Five reflective sensors in our cell counter look through holes in a metal wall at a cassette. Three read printed dots; two detect the cassette and the liquid. We need the piece between their board and the wall. It must keep light from passing between the dot sensors and the other two, hold the board's contacts off the metal, and press down a clear film, which is stuck to the bay's floor to keep leaks out.

The bay is 36.5 x 36 mm with 3.5 mm corners. From its centre, the dot sensors look through at (-0.25, -1), (4.25, 3.5) and (8.75, 8), the others at (-12.75, -2) and (-12.75, 8). The wall's holes are 4.5 mm. The sensors stand 1.7 mm out of the board, toward the film. From film to board is 2 mm. M2.5 screws pass through at (±12.75, -12.5).

Room temperature, no load beyond those two screws, 800 a year.

A flat plate can do all three jobs, so the mask is laser-cut from 2 mm black ABS sheet. It fills the space between film and board, insulates the board from the metal, and leaves 0.3 mm between the sensors and the film.

The outline is 35.5 x 35 mm, 0.5 mm clear of the bay on every side, and its 3.5 mm corners follow the bay's. Two 2.7 mm holes pass the board's own screws, which clamp the stack along one edge. The farthest holes in the wall are about 21 mm from a screw, so there the film's adhesive has to keep leaks out, not the mask's pressure.

The openings are 7 mm wide, against 4.5 mm in the wall, so the mask's edge stays out of each sensor's view. The dot sensors are only 6.4 mm apart. Three separate 7 mm holes would run into each other, so these three share one slanting slot. The other two have a round hole each, with 3 mm of black plastic between them and at least 5.5 mm between them and the slot.

CAD program (OpenSCAD, mm):

```openscad
// Sensor mask. Presses the film down, screens the sensors and keeps their board off the metal.
// The bay's centre is at SENSOR_BAY_AT, not at the origin; the film lies under z = 0.

$fn = 96;

CORNER_R = 3.5;
DOTS = [for (i = [0:2]) [31.5 + 4.5 * i, -11 + 4.5 * i]];
SENSORS = [[19, -12], [19, -2]];
MASK_HOLE = 7;
MASK_T = 2;
SENSOR_BAY = [36.5, 36];
SENSOR_BAY_AT = [31.75, -10];
SENSOR_SCREWS = [[19, -22.5], [44.5, -22.5]];
SCREW_HOLE = 2.7;

module rounded(centre, size, radius) {
    translate(centre)
        offset(r = radius)
            square(size - 2 * [radius, radius], center = true);
}

module holes(places, d) {
    for (p = places)
        translate(p)
            circle(d = d);
}

module sensor_outline() {
    rounded(SENSOR_BAY_AT, SENSOR_BAY - [1, 1], CORNER_R);
}

module mask() {
    linear_extrude(MASK_T)
        difference() {
            sensor_outline();
            holes(SENSOR_SCREWS, SCREW_HOLE);
            hull()
                holes(DOTS, MASK_HOLE);
            holes(SENSORS, MASK_HOLE);
        }
}

mask();
```
